- Moving plate of a small air press: joins the cylinder's rod, two guide rods and a plastic pressing tip.
- Datum: the cylinder's axis, horizontal.
- Cylinder rod: M10 x 1.25, coming from behind, with a 5 mm lock nut against the plate. 11 mm of thread is left for the plate.
- Guide rods: 12 mm, 35 mm left and right, butting on the rear face; M6 threads in their ends.
- Tip: 28 mm wide and 56 mm high, on the front face, with M5 screws 19 mm above and below the axis.
- A fixed block stands 9 mm behind the rear face when the press is back.
- Push 245 N, stroke 50 mm.
- 2 a year.

Three things meet here, and all of them want flat, parallel faces, so it is a plain plate milled from 6061 block and black anodised. It measures 90 x 60 x 20 mm and weighs about 0.3 kg, little for the cylinder to stop.

The push runs from the rod straight through to the tip, so the plate hardly bends. Its thickness comes from the screws. The guide rods' M6 heads sink 7 mm into the front, which leaves 13 mm under them and keeps the face clear. The M10 thread goes right through, so the rod can be screwed in until its lock nut meets the plate.

The 90 mm width leaves 4.5 mm of metal outside each 11 mm counterbore. The 60 mm height backs the whole 56 mm tip. Two M5 threads go through for its screws.

CAD program (build123d, mm):

```python
"""Ram. z runs forward along the cylinder's axis from the plate's rear face; y is up."""

from build123d import *

EY = Vector(0, 1, 0)
EZ = Vector(0, 0, 1)
SIDES = (-1, 1)
PITCH = {3: 0.5, 4: 0.7, 5: 0.8, 6: 1, 8: 1.25, 10: 1.5, 12: 1.75, 16: 2}
CLEAR = {3: 3.4, 4: 4.5, 5: 5.5, 6: 6.6, 8: 9, 10: 11, 16: 17.5}
COUNTERBORE = {4: 8, 5: 10, 6: 11, 8: 15, 10: 18}
PRESS_ROD_X = 35
RAM_YS = (586, 606)
RAM = (90, 60)
TIP_SCREW_Z = 19


def about(size, middle=0):
    """From and to of a size that is centred."""
    return middle - size / 2, middle + size / 2


HOLE_TABLE = []  # every drilled feature of the piece being built; the machine programs read it


def rounded(xs, ys, radius=0):
    """A rectangular sketch from and to."""
    width, height = abs(xs[1] - xs[0]), abs(ys[1] - ys[0])
    with BuildSketch() as sketch:
        with Locations((sum(xs) / 2, sum(ys) / 2)):
            if radius:
                RectangleRounded(width, height, radius)
            else:
                Rectangle(width, height)
    return sketch.sketch


def prism(sketch, span, along=EZ, mode=Mode.ADD):
    """Extrudes a sketch over span; it is drawn in x, y (along EZ), x, z (along EY) or y, z (along EX)."""
    plane = Plane.XY if along == EZ else Plane.XZ if along == EY else Plane.YZ
    extrude(Pos(along * span[0]) * (plane * sketch), amount=span[1] - span[0], dir=along, mode=mode)


def block(xs, ys, zs, radius=0, along=EZ, mode=Mode.ADD):
    """A block from and to, its edges along one axis rounded."""
    first, second, span = (xs, ys, zs) if along == EZ else (xs, zs, ys) if along == EY else (ys, zs, xs)
    prism(rounded(first, second, radius), span, along, mode)


def boss(points, way, d, length, mode=Mode.ADD):
    """Cylinders that start at the points."""
    with Locations(*[Plane(p, z_dir=way) for p in points]):
        Cylinder(d / 2, length, align=(Align.CENTER, Align.CENTER, Align.MIN), mode=mode)


def bore(points, way, d, depth):
    boss(points, way, d, depth, Mode.SUBTRACT)


def note(kind, points, way, d, depth, **more):
    HOLE_TABLE.extend(dict(kind=kind, at=tuple(p), way=tuple(way), d=d, depth=depth, **more) for p in points)


def tap_drill(size, pitch):
    return round(size - pitch + 0.01, 1)


def tapped(points, way, size, depth, through=True, pitch=None):
    """Threads, drawn at the major diameter; a blind one is drilled 2.5 pitches deeper."""
    pitch = pitch or PITCH[size]
    bore(points, way, size, depth)
    if not through:
        bore(points, way, tap_drill(size, pitch), depth + 2.5 * pitch)
    note("tap", points, way, size, depth, through=through, pitch=pitch)


def counterbored(points, way, size, depth, sunk, head=None):
    head = head or COUNTERBORE[size]
    bore(points, way, CLEAR[size], depth)
    bore(points, way, head, sunk)
    note("counterbore", points, way, CLEAR[size], depth, through=True, head=head, sunk=sunk)


RAM_T = RAM_YS[1] - RAM_YS[0]

with BuildPart() as part:
    block(about(RAM[0]), about(RAM[1]), (0, RAM_T), 5)
    tapped([(0, 0, RAM_T)], -EZ, 10, RAM_T, pitch=1.25)  # for an ISO 6432 rod
    counterbored([(k * PRESS_ROD_X, 0, RAM_T) for k in SIDES], -EZ, 6, RAM_T, 7)
    tapped([(0, k * TIP_SCREW_Z, RAM_T) for k in SIDES], -EZ, 5, RAM_T)

result = part.part
```
